Please design the cover for the access opening in a spraying drone's top centre plate. Under it are the battery terminals, fuses and arm plugs; on top it carries the flight controller.

Take the opening's centre as datum, y fore and aft. The opening is a hexagon, 124 mm across flats, with corners on the x axis and flats at front and rear. The plate has M3 press nuts at (±14, ±71).

The controller weighs 87 g, measures 46 × 72 mm with its length along y, and sits in the middle on a 42 × 68 mm damping pad. Eleven leads rise beside it at six places, one place towards each corner of the hexagon at 58 mm radius, each with a snap-in bush made for a 20 mm hole in a 3 mm panel.

Other units stand on the plate from 68 mm out at the four side flats, and from 97 mm at front and rear. Expect rotor vibration at about 47 Hz. 1,000 a year.

A flat cover that rests on the plate all round does the job, so I rout it from 3 mm phenolic laminate. The bushes need exactly that thickness, and the sheet doesn't conduct above open battery terminals.

The outline is a hexagon 134 mm across flats. It laps the opening by 5 mm on every side and stays 1 mm clear of the units at 68 mm. The screws lie outside that hexagon, so two tabs, 44 mm wide, run out to 78 mm at front and rear. Four 3.4 mm holes there take M3 screws. All corners have 4 mm radii, which a router cuts easily and which don't start cracks.

The six 20 mm holes sit at 58 mm towards the corners, where the hexagon is widest. Their edges stay at least 5 mm clear of the controller, and the bushes' stems clear the opening's rim.

The model, in OpenSCAD:

```openscad
// Hatch. It carries the flight controller, and lifts off the plugs, fuses and battery terminals.

$fn = 96;

ARMS = 6;
CLEAR_3 = 3.4;
GROMMET_HOLE = 20;
PLATE_T = 3;
PLATE_CORNER = 8;
// to the opening's flats; the tabs' width and reach
HATCH_OPENING = 62;
HATCH_LAP = 5;
HATCH_TAB = [44, 78];
HATCH_SCREWS = [for (x = [-14, 14], y = [-71, 71]) [x, y]];
WIRE_HOLE_R = 58;
HATCH_HOLES = [for (k = [0 : ARMS - 1]) WIRE_HOLE_R * [cos(k * 360 / ARMS), sin(k * 360 / ARMS)]];

eps = 0.01;

// Rounds the outer and the inner corners alike.
module fillet(r) {
    offset(r = r) offset(delta = -r)
        offset(r = -r) offset(delta = r)
            children();
}

module flat() {
    fillet(PLATE_CORNER / 2) {
        circle((HATCH_OPENING + HATCH_LAP) / cos(180 / ARMS), $fn = ARMS);
        square([HATCH_TAB[0], 2 * HATCH_TAB[1]], center = true);
    }
}

module holes(points, d) {
    for (p = points)
        translate([p[0], p[1], -eps])
            cylinder(d = d, h = PLATE_T + 2 * eps);
}

difference() {
    linear_extrude(PLATE_T) flat();
    holes(HATCH_SCREWS, CLEAR_3);
    holes(HATCH_HOLES, GROMMET_HOLE);
}
```
